Hood over the electronics in the nose of a rental spraying drone. It sheds spray and wash water, and comes off for service. The units under it are sealed themselves; the circuit board that joins them is only lacquered, with sealed plugs.

Datum: centre between the four rotors, at the arms' height; forward, sideways, up.

- It stands on flat plates at height 33, with M4 threads at 308 forward, 184 to each side.
- Its front meets a tray whose outline runs, on each side, through 446 forward at 66 out, 420 at 154 and 335 at 175, with radii of 70, 40 and 60. The tray's rim is at height 0 in front of 420 forward, and at -16 behind 408.
- The tank's front wall stands at 206 forward and must lift past.
- The tallest things inside are two stub antennas, up to height 102, 78 to one side, 224 and 276 forward. They must radiate through the hood.
- A 3 mm antenna lead leaves on each side at 262 forward, along the plate.
- A dark panel, 90 x 72 mm, its upper corners rounded by 16 mm, is bonded on the front in the middle, with electronics visible behind it.
- Full sun all season; visible from afar.

Make 2,000 a year.

Radio has to pass, so the hood is plastic, and a season of sun points to ASA, which keeps its colour without paint. It is injection moulded with a 2.2 mm wall.

The roof carries a broad ridge at 147 mm that slopes to the sides and runs down into the front. Water runs off, save for a film on the ridge's top, which is level over about 64 x 100 mm. The stub antennas stay clear. The walls lean inward by 1.5 to 2 degrees and nothing undercuts, so the tool opens straight up. It parts along the stepped lower rim, which is also the seam to the tray.

Two ears, 2.5 mm thick, reach out over the threads in the plates, so two screws free the hood. The rear wall stands at 208 mm and has three small upright ribs on each side, which still clear the tank.

A small notch in each side wall at plate level lets the antenna lead out without unplugging it to lift the hood. The front opening runs up from the rim, about 75 mm wide there and 68 mm at its top. This leaves a ledge for bonding the panel: 7 mm along the top, 7 to 10 mm at the sides, and a little under 6 mm at the upper corners. Along the rim there is none.

The part in build123d (millimetres):

```python
"""Canopy. The origin is the brief's datum; x runs sideways, and forward is -y."""

import functools
from math import cos, hypot, radians, sin
from build123d import *

CLEAR = {3: 3.4, 4: 4.5, 5: 5.5, 6: 6.6, 8: 9}
BEAM_W = 30
BEAM_H = 60
BEAM_X, CROSS_Y = 160, 312
SIDE_X = BEAM_X + BEAM_W / 2
END_Y = CROSS_Y + BEAM_W / 2
PLATE_T = 3
FRAME_TOP = BEAM_H / 2 + PLATE_T
COVER_TAB_X, COVER_TAB_Y = 184, 308
COVER_WALL = 2.2
COVER_RIM = 0
COVER_SKIRT = -16
NOSE_Y, NOSE_REAR, NOSE_BLEND = -446, -208, 10
NOSE_PLAN, NOSE_ROUNDS = [(0, NOSE_Y), (66, NOSE_Y), (154, -420), (SIDE_X, -335)], (70, 40, 60)
ROOF_ROWS = [(-464, 76, 36, 20), (-440, 93, 54, 32), (-416, 110, 72, 44), (-392, 127, 90, 55), (-368, 140, 104, 65), (-344, 146, 113, 72), (-320, 147, 117, 75), (-296, 147, 118, 76),
             (-272, 147, 118, 76), (-248, 147, 118, 76), (-224, 147, 118, 76), (-200, 147, 118, 76)]
RIDGE_HALF, RIDGE_FOOT, RIDGE_R, VALLEY_R, ROOF_CROWN, RIDGE_TOP = 42, 64, 20, 22, 3, ROOF_ROWS[-1][1]
TAIL_Y, TAIL_FRONT, TAIL_TOP, TAIL_EDGE = 434, 285, 96, 76
TAIL_PLAN = [(0, TAIL_Y), (148, TAIL_Y), (SIDE_X - 1, 404)]
PANEL_W = 90
PANEL_H = 72
PANEL_LAP = 7
ANTENNA_AT = (197, -262)
CANOPY_RIB_XS, CANOPY_RIB_SIZE, CANOPY_RIB_H = (136, 148, 160), (3, 5), 36
SIDES = (1, -1)


def facet(a, b, c, inside):
    """The plane through three points, facing away from a point inside the body."""
    a, normal = Vector(a), (Vector(b) - Vector(a)).cross(Vector(c) - Vector(a))
    return Plane(a, z_dir=normal if normal.dot(a - Vector(inside)) > 0 else -normal)


def wall_over(a, b, z, lean, inside):
    """The facet over the plan line a to b at height z; it leans inward by that angle as it rises."""
    out = facet((*a, z), (*b, z), (*a, z + 1), inside).z_dir
    return Plane((*a, z), z_dir=out * cos(radians(lean)) + Vector(0, 0, sin(radians(lean))))


def both_sides(planes):
    return [*planes, *(Plane((-p.origin.X, p.origin.Y, p.origin.Z), z_dir=(-p.z_dir.X, p.z_dir.Y, p.z_dir.Z)) for p in planes if abs(p.z_dir.X) > 1e-6)]


def creases(part):
    """The edges at which two faces meet at an angle."""
    pairs = ((edge, [face.normal_at(edge @ 0.5) for face in part.faces() if edge in face.edges()]) for edge in part.edges())
    return [edge for edge, normals in pairs if normals[0].get_angle(normals[-1]) > 3]


def faceted(planes, inset=0, blend=0, rounds=()):
    """The body that the facets bound, its edges blended; with an inset, the room inside a wall of that thickness. The upright corners (x, y, radius) in rounds are rounded first."""
    with BuildPart() as part:
        Box(2000, 2000, 2000)
        for plane in planes:
            split(bisect_by=plane.offset(-inset), keep=Keep.BOTTOM)
        for x, y, radius in rounds:
            fillet(part.edges().sort_by_distance((x, y, 0))[0], radius - inset)
        if blend:
            fillet(creases(part.part) if rounds else part.edges(), blend - inset)
    return part.part


def rounded_outline(corners):
    """A flat face from (x, y) or (x, y, radius) corners."""
    with BuildSketch() as sketch:
        Polygon(*[c[:2] for c in corners], align=None)
        for x, y, *radius in corners:
            if radius:
                fillet(sketch.vertices().sort_by_distance((x, y, 0))[0], radius[0])
    face = sketch.face()
    return face if face.normal_at().Z > 0 else -face


NOSE_CORNERS = [(side * x, y, radius) for (x, y), radius in zip(NOSE_PLAN[1:], NOSE_ROUNDS) for side in SIDES]


def roof_section(k, inset):
    """(x, z): a ridge that flows into two crowned slopes; with an inset, the underside of a roof of that thickness."""
    before, after = ROOF_ROWS[max(k - 1, 0)], ROOF_ROWS[min(k + 1, len(ROOF_ROWS) - 1)]
    top, foot, eaves = (z - inset * hypot(1, (b - a) / (after[0] - before[0]), across) for z, a, b, across in zip(ROOF_ROWS[k][1:], before[1:], after[1:], (0, 0.3, 0.35)))
    edge, valley = SIDE_X + 5, RIDGE_FOOT - 0.6 * inset
    flank = [(edge, -70), (edge, eaves - 2), ((valley + edge) / 2, (foot + eaves) / 2 + ROOF_CROWN, 200), (valley, foot, VALLEY_R + inset), (RIDGE_HALF - 0.6 * inset, top, RIDGE_R - inset)]
    return rounded_outline(flank + [(-x, *rest) for x, *rest in flank[::-1]])


@functools.cache
def nose_body(inset=0):
    """A flowing roof over rounded walls; its ridge runs out flush into the front."""
    inside, (middle, brow, cheek, flank) = (0, -330, 40), NOSE_PLAN
    walls = both_sides([wall_over(middle, brow, COVER_RIM, 2, inside), wall_over(brow, cheek, COVER_RIM, 2, inside), wall_over(cheek, flank, COVER_RIM, 2, inside),
                        wall_over(flank, (SIDE_X, NOSE_REAR), FRAME_TOP, 1.5, inside), wall_over((0, NOSE_REAR), (1, NOSE_REAR), FRAME_TOP, 1.5, inside),
                        Plane((0, 0, -60), z_dir=(0, 0, -1)), Plane((0, 0, RIDGE_TOP + 10))])
    with BuildPart() as body:
        for k, row in enumerate(ROOF_ROWS):
            with BuildSketch(Plane.XZ.offset(-row[0])):
                add(roof_section(k, inset))
        loft()
        add(faceted(walls, inset, rounds=[*NOSE_CORNERS, *((side * SIDE_X, NOSE_REAR, NOSE_BLEND + 2) for side in SIDES)]), mode=Mode.INTERSECT)
        fillet([edge for edge in creases(body.part) if edge.center().Z > 0], NOSE_BLEND - inset)
    return body.part


@functools.cache
def tail_body(inset=0):
    inside, (middle, cheek, flank) = (0, 370, 30), TAIL_PLAN
    return faceted(both_sides([wall_over(middle, cheek, COVER_RIM, 2, inside), wall_over(cheek, flank, COVER_RIM, 2, inside),
                               wall_over((SIDE_X, END_Y), (SIDE_X, TAIL_FRONT), FRAME_TOP, 1.5, inside), wall_over((0, TAIL_FRONT), (1, TAIL_FRONT), FRAME_TOP, 1.5, inside),
                               Plane((0, 0, TAIL_TOP), z_dir=(0, 0, 1)), facet((0, 365, TAIL_TOP), (1, 365, TAIL_TOP), (0, TAIL_Y, TAIL_EDGE), inside),
                               Plane((0, 0, -60), z_dir=(0, 0, -1))]), inset, 10)


def below_seam(end, top=FRAME_TOP):
    """All that lies under the seam between a cover and its tray; end is -1 for the nose and 1 for the tail."""
    seam = [(600, COVER_RIM), (420, COVER_RIM), (408, COVER_SKIRT), (END_Y + 9, COVER_SKIRT), (END_Y + 4, top), (100, top), (100, -200), (600, -200)]
    with BuildPart() as room:
        with BuildSketch(Plane.YZ):
            add(rounded_outline([(end * y, z) for y, z in seam]))
        extrude(amount=300, both=True)
    return room.part


def panel_plane(end):
    """The face of a cover that carries the dark panel, looking outward."""
    return Plane((0, TAIL_Y if end > 0 else NOSE_Y, COVER_RIM), x_dir=(-end, 0, 0), z_dir=(0, end * cos(radians(2)), sin(radians(2))))


def cover_outside(end):
    """A cover's outer body, with the two ears by which it is screwed to the frame."""
    with BuildPart() as body:
        add(tail_body() if end > 0 else nose_body())
        with BuildSketch(Plane.XY.offset(FRAME_TOP)):
            with Locations((0, end * COVER_TAB_Y)):
                RectangleRounded(2 * COVER_TAB_X + 14, 20, 6)
        extrude(amount=2.5, taper=3)
        if end < 0:  # ribs on the canopy's rear wall
            with BuildSketch(Plane.XY.offset(FRAME_TOP)):
                with Locations([(side * x, NOSE_REAR - 1.2) for side in SIDES for x in CANOPY_RIB_XS]):
                    Rectangle(*CANOPY_RIB_SIZE)
            extrude(amount=CANOPY_RIB_H, taper=1)
    return body.part


def cover(end):
    with BuildPart() as shell:
        add(cover_outside(end))
        add(tail_body(COVER_WALL) if end > 0 else nose_body(COVER_WALL), mode=Mode.SUBTRACT)
        add(below_seam(end), mode=Mode.SUBTRACT)
        with BuildSketch(panel_plane(end)):
            Trapezoid(PANEL_W - 2 * PANEL_LAP + 6, 2 * (PANEL_H - PANEL_LAP), 87)
        extrude(amount=6, both=True, mode=Mode.SUBTRACT)
        with Locations([(side * COVER_TAB_X, end * COVER_TAB_Y, FRAME_TOP) for side in SIDES]):
            Cylinder(CLEAR[4] / 2, 8, mode=Mode.SUBTRACT)
    return shell.part


with BuildPart() as shell:
    add(cover(-1))
    with BuildSketch(Plane.YZ):  # the antennas' leads pass under the rim
        with Locations((ANTENNA_AT[1], FRAME_TOP)):
            Trapezoid(8, 12, 84)
    extrude(amount=2 * SIDE_X, both=True, mode=Mode.SUBTRACT)

result = shell.part
```
